Design the upper end of a walking machine's shin: the knee's fork, the seat for the post that swings the shin, and the joint to the shin's tube. Twelve a year.

Datum: the knee pin's axis, z up along the shin. The pin is 10 mm thick and fixed in a 12 mm tongue on the thigh. The tongue's end has a radius of 10, and it keeps its 12 mm thickness for 22 mm from the pin. The pin runs in two bushes, 12 mm outside and 8 long, one on each side of the tongue with 0.2 mm of play. Parallel to the pin at z = −40 sits the post, whose shank is 14.035 mm thick and 28 long. The tube, 19 mm outside and 15 inside, starts at z = −56.

Through the post the shin is bent with up to 98 N m in the leg's plane, and the knee is cocked sideways with up to 57 N m. Dusty, outdoors.

The tongue and bushes give the fork's width: a slot of 12.4 mm between two cheeks of 8, so 28.4 in all. Cocking the knee with 57 N m loads the bushes, whose middles are 20.4 mm apart, with 2.8 kN each, or 35 MPa, besides the leg's direct load.

In the leg's plane the head is 22 mm wide. Its upper corners then lie at most 15.6 mm from the pin, so they turn within the tongue's free 22 mm.

The post's seat is reamed to 14 right through, for a press fit. It leaves 4 mm on each side, and the 98 N m make about 60 MPa there. The fit itself stretches these walls more: 0.035 mm of interference presses with about 156 MPa, which makes some 370 MPa at the bore. Together that is some 430 MPa of tension. With the pressure across it the equivalent stress is √(430² + 430 × 156 + 156²), about 530 MPa, the highest in the head.

Below, a cone leads down to the tube's 19 mm, and a spigot of 14.9 goes 25 mm into the tube with 0.1 of play for silver solder. Under the leg's loads alone the spigot's root is the weakest place: about 92 N m make 280 MPa. Seat and spigot call for 42CrMo4, yield 750.

The blank is turned; flats, slot and cross bores are milled and reamed.

The model, in build123d:

```python
"""Shin head. The knee's fork; the knee pin lies along y at the origin."""

from collections import namedtuple
from math import radians, tan
from build123d import *

GAP = 0.2
LEAD_IN = 0.3
BRAZE = 0.1
STRIDE_ARM = 40
BRAZED_LAP = 25
SHIN_D = 19
SHIN_BORE = 15
SHIN_HEAD = 56
KNEE_D = 33
KNEE_W = 22
KNEE_T = 12
KNEE_PIN = 10
KNEE_BUSH = 8
POST_SEAT = 14
SHIN_FLATS = KNEE_T + 2 * (GAP + KNEE_BUSH)
KNEE_THROAT = 21
Y = Vector(0, 1, 0)
Z = Vector(0, 0, 1)
PITCH = {3: 0.5, 4: 0.7, 5: 0.8, 6: 1, 8: 1.25, 12: 1, 16: 1, 18: 1}


def at(origin, z=Z, x=None):
    return Plane(origin, x_dir=x, z_dir=z).location


def outline(*corners):
    """A polygon through corners (x, y) or (x, y, radius)."""
    with BuildSketch() as sketch:
        area = sum(a[0] * b[1] - a[1] * b[0] for a, b in zip(corners, corners[1:] + corners[:1]))
        Polygon(*[c[:2] for c in corners[:: 1 if area > 0 else -1]], align=None)
        for x, y, radius in (c for c in corners if len(c) == 3):
            fillet(sketch.vertices().sort_by_distance((x, y, 0))[0], radius)
    return sketch.sketch


def turned(*profile):
    """A solid of revolution about z from corners (diameter, z) or (diameter, z, chamfer)."""
    with BuildPart() as part:
        with BuildSketch(Plane.XZ) as section:
            add(outline(*[(c[0] / 2, c[1]) for c in profile]))
            for d, z, size in (c for c in profile if len(c) == 3):
                chamfer(section.vertices().sort_by_distance((d / 2, z, 0))[0], size)
        revolve(axis=Axis.Z)
    return part.part


Bore = namedtuple("Bore", "kind at along d depth through mouth")


def plain(point, along, d, depth, through=True, mouth=0):
    return Bore("drill", Vector(point), Vector(along).normalized(), d, depth, through, mouth)


def reamed(point, along, d, depth, through=True):
    return plain(point, along, d, depth, through, d + 2 * LEAD_IN)._replace(kind="ream")


def drilled(blank, *bores, studs=()):
    """The blank with its holes. studs: outside threads (d, from z, to z) on the piece's axis."""
    with BuildPart() as part:
        add(blank)
        for b in bores:
            wall = [(b.mouth, 0), (b.d, (b.mouth - b.d) / 2)] if b.mouth else [(b.d, 0)]
            wall.append((b.d, b.depth))
            if b.kind == "tap" and not b.through:
                wall += [(b.d - PITCH[b.d], b.depth), (b.d - PITCH[b.d], b.depth + 2 * PITCH[b.d])]
            point = 0 if b.through or b.kind in ("flat", "bore") else wall[-1][0] / 2 / tan(radians(59))
            add(at(b.at, b.along) * turned((0, 0), *wall, (0, wall[-1][1] + point)), mode=Mode.SUBTRACT)
    piece = part.part
    piece.blank, piece.bores = blank, bores
    piece.threads = [thread(False, b.d, b.at, b.at + b.along * b.depth) for b in bores if b.kind == "tap"]
    piece.threads += [thread(True, d, Z * start, Z * end) for d, start, end in studs]
    return piece


def thread(male, d, start, end):
    return {"male": male, "d": d, "pitch": PITCH[d], "from": list(start), "to": list(end)}


def block(xs, ys, zs):
    return Solid.make_box(xs[1] - xs[0], ys[1] - ys[0], zs[1] - zs[0], Plane((xs[0], ys[0], zs[0])))


def across(width):
    return -width / 2, width / 2


with BuildPart() as part:
    knuckle, spigot, end = ((KNEE_D, 11, 3), (KNEE_D, -STRIDE_ARM - 8)), SHIN_BORE - BRAZE, -SHIN_HEAD - BRAZED_LAP
    add(turned((0, 11), *knuckle, (SHIN_D, -SHIN_HEAD), (spigot, -SHIN_HEAD), (spigot, end, 0.5), (0, end)))
    add(block(across(KNEE_W), across(SHIN_FLATS), (end, 20)), mode=Mode.INTERSECT)
    add(block(across(KNEE_D + 2), across(KNEE_T + 2 * GAP), (-KNEE_THROAT, 20)), mode=Mode.SUBTRACT)

result = drilled(part.part, *[reamed((0, SHIN_FLATS / 2, z), -Y, d, SHIN_FLATS) for z, d in ((0, KNEE_PIN + 2), (-STRIDE_ARM, POST_SEAT))])
```
